- Cross-piece at the foot of a gripper's fork. It carries six tines that reach forward under a row of cases.
- Datum: the rail's middle. Tines at ±68, ±204 and ±340 mm, 20 mm wide, each held from above by two M8 screws, 48 mm apart front to back.
- Two uprights of aluminium box section stand on it at ±260 mm, 40 mm wide along the rail and 80 mm front to back. The fork is painted as one.
- A steel strip, 66 wide and 6 thick, lies under the screw heads and spreads their pull. It goes in after the fork is joined.
- Each tine brings a moment of 60 N·m that tips its point down.
- The fork slides, so light is better. 400 a year.

The tines twist this rail more than they bend it, and a closed section is what resists twist. I use 80 × 40 mm box tube, 4 mm wall, laid flat. From the middle, two tines send 120 N·m to the nearer upright. Over the enclosed 76 × 36 mm that is 120,000 / (2 × 2,736 × 4) = 5.5 MPa. An open channel of the same weight would let the points sag.

The 80 mm width also matches the uprights, so the weld runs round their whole foot. 6063-T6 suits both weld and weight.

It is sawn to 720 mm, which leaves 10 mm beyond the outer tines, and drilled in a jig: twelve 9 mm holes below, and above each one a 15 mm hole that lets the screw and key through. The ends stay open, because the steel strip slides in there. Inside width is 72 mm, so it passes easily.

The part in build123d (millimetres):

```python
"""Tine rail."""

import math
from collections import namedtuple
from build123d import *

STOCK = 3
PITCH = {3: 0.5, 4: 0.7, 5: 0.8, 6: 1, 8: 1.25, 10: 1.5, 12: 1.75, 14: 1.5, 16: 2, 20: 2.5, 24: 3}
CLEAR = {3: 3.4, 4: 4.5, 5: 5.5, 6: 6.6, 8: 9, 10: 11, 12: 13.5, 16: 17.5, 20: 22, 24: 26}
BEAM_H, BEAM_W, BEAM_WALL = 80, 40, 4
TINES = 6
TINE_PITCH = 136


def grid(dx, dy):
    return [(x, y) for x in sorted({-dx / 2, dx / 2}) for y in sorted({-dy / 2, dy / 2})]


def facing(way, x=0, y=0, z=0):
    """The plane through a point that looks along "+X" ... "-Z"."""
    normal = [int(way[0] + "1") * (way[1] == axis) for axis in "XYZ"]
    return Plane((x, y, z), x_dir=(0, 1, 0) if way[1] == "X" else (1, 0, 0), z_dir=normal)


def chain(bends):
    """A closed wire of arcs (start, middle, end) and sharp corners, with lines between them."""
    edges = []
    for here, after in zip(bends, bends[1:] + bends[:1]):
        if len(here) == 3:
            edges.append(Edge.make_three_point_arc(*here))
        if (after[0] - here[-1]).length > 1e-5:
            edges.append(Edge.make_line(here[-1], after[0]))
    return Wire(edges)


def rounded(corners):
    """The wire through corners (x, y) or (x, y, radius)."""
    points, bends = [Vector(*c[:2]) for c in corners], []
    for k, (p, corner) in enumerate(zip(points, corners)):
        if len(corner) < 3 or not corner[2]:
            bends.append([p])
            continue
        a, b = (points[k - 1] - p).normalized(), (points[(k + 1) % len(points)] - p).normalized()
        half, r = math.acos(a.dot(b)) / 2, corner[2]
        bends.append([p + a * (r / math.tan(half)), p + (a + b).normalized() * (r / math.sin(half) - r), p + b * (r / math.tan(half))])
    return chain(bends)


def outline(*corners):
    area = sum(a[0] * b[1] - a[1] * b[0] for a, b in zip(corners, corners[1:] + corners[:1]))
    return Face(rounded(corners if area > 0 else corners[::-1]))


def oblong(x0, x1, y0, y1, r=0):
    return outline((x0, y0, r), (x1, y0, r), (x1, y1, r), (x0, y1, r))


def prism(face, z0, z1):
    return Solid.extrude(Pos(0, 0, z0) * face, (0, 0, z1 - z0))


def turned(*profile):
    """A profile (r, z) or (r, z, radius), revolved about z."""
    return Solid.revolve(Plane.XZ * outline(*profile), 360, Axis.Z)


def rod(d, z0, z1, bore=0):
    return turned((bore / 2, z0), (d / 2, z0), (d / 2, z1), (bore / 2, z1))


Flat = namedtuple("Flat", "name plane size inner stock", defaults=(0, STOCK + 1))  # size: a diameter, or (length, width)
Seat = namedtuple("Seat", "name plane d depth cored lead", defaults=(0, 1))  # cored: the hole that is there before
Recess = namedtuple("Recess", "name plane d depth width bore")  # a groove or back face, reached through a bore
Drilled = namedtuple("Drilled", "name plane points d depth")
Sunk = namedtuple("Sunk", "name plane points d depth mouth")
Reamed = namedtuple("Reamed", "name plane points d depth")
Blind = namedtuple("Blind", "name plane points d depth lead", defaults=(0,))  # reamed to its floor, after a twist drill
Tapped = namedtuple("Tapped", "name plane points d depth fine", defaults=(0,))  # fine: the pitch, if it isn't the usual one
DRILL_POINT, TWIST_POINT = 140, 118


def pitch_of(cut):
    return cut.fine or PITCH[cut.d]


def drilled_depth(cut):
    return cut.depth + (3 * pitch_of(cut) if isinstance(cut, Tapped) else 2 * isinstance(cut, Reamed))


def drill_size(cut):
    return round(cut.d - (pitch_of(cut) if isinstance(cut, Tapped) else 0.2 * isinstance(cut, (Reamed, Blind))), 2)


def cutters(cuts):
    """The metal that a list of machined features takes away."""
    solids = []
    for cut in cuts:
        if isinstance(cut, Flat) and isinstance(cut.size, tuple):
            tool = prism(oblong(-cut.size[0] / 2, cut.size[0] / 2, -cut.size[1] / 2, cut.size[1] / 2, 10), 0, cut.stock)
        elif isinstance(cut, Flat):
            tool = rod(cut.size, 0, cut.stock, cut.inner)
        elif isinstance(cut, Seat):
            mouth = [(cut.d / 2, -cut.lead), (cut.d / 2 + cut.lead, 0)] if cut.lead else [(cut.d / 2, 0)]
            tool = turned((0, -cut.depth), (cut.d / 2, -cut.depth), *mouth, (0, 0))
        elif isinstance(cut, Recess):
            tool = rod(cut.d, -cut.depth - cut.width, -cut.depth)
        elif isinstance(cut, Blind):
            mouth = [(cut.d / 2, -cut.lead), (cut.d / 2 + cut.lead, 0)] if cut.lead else [(cut.d / 2, 0)]
            tool = turned((0, -cut.depth - cut.d / 2 / math.tan(math.radians(TWIST_POINT / 2))), (cut.d / 2, -cut.depth), *mouth, (0, 0))
        else:
            r, deep = drill_size(cut) / 2, drilled_depth(cut)
            mouth = getattr(cut, "mouth", cut.d) / 2
            step = [] if isinstance(cut, Drilled) else [(r, r - mouth)] if isinstance(cut, Sunk) else [(r, -cut.depth), (mouth, -cut.depth)]
            tool = turned((0, -deep - r / math.tan(math.radians(DRILL_POINT / 2))), (r, -deep), *step, (mouth, 0), (0, 0))
        solids += [cut.plane.location * Pos(*p) * tool for p in getattr(cut, "points", [(0, 0)])]
    return solids


def box_tube(w, h, wall, length):
    """Rectangular tube along x, about its middle."""
    with BuildPart() as tube:
        with BuildSketch(Plane.YZ):
            RectangleRounded(w, h, 1.5 * wall)
            RectangleRounded(w - 2 * wall, h - 2 * wall, 0.5 * wall, mode=Mode.SUBTRACT)
        extrude(amount=length / 2, both=True)
    return tube.part


TINE_SCREW_GAP = 48
TINE_ROW = [TINE_PITCH * (k - (TINES - 1) / 2) for k in range(TINES)]
Beam = namedtuple("Beam", "w h length cuts")


def wall_holes(name, inner, outer, points, d, access):
    """Screw holes in one wall of a box section, and access holes in the wall opposite."""
    return [Drilled(name, inner, points, CLEAR[d], BEAM_WALL + 2), Drilled("access holes", outer, points, access, BEAM_WALL + 2)]


BEAM_TOP, BEAM_LOW, FLAT_TOP, FLAT_LOW = [facing(way, z=side * high / 2) for high in (BEAM_H, BEAM_W) for way, side in (("+Z", 1), ("-Z", -1))]
TINE_RAIL = Beam(BEAM_H, BEAM_W, 2 * TINE_ROW[-1] + 40, wall_holes("tine screws", FLAT_LOW, FLAT_TOP, [(x, y) for x in TINE_ROW for _, y in grid(0, TINE_SCREW_GAP)], 8, 15))
b = TINE_RAIL

with BuildPart() as piece:
    add(box_tube(b.w, b.h, BEAM_WALL, b.length))
    if b.cuts:
        add(cutters(b.cuts), mode=Mode.SUBTRACT)

result = piece.part
```
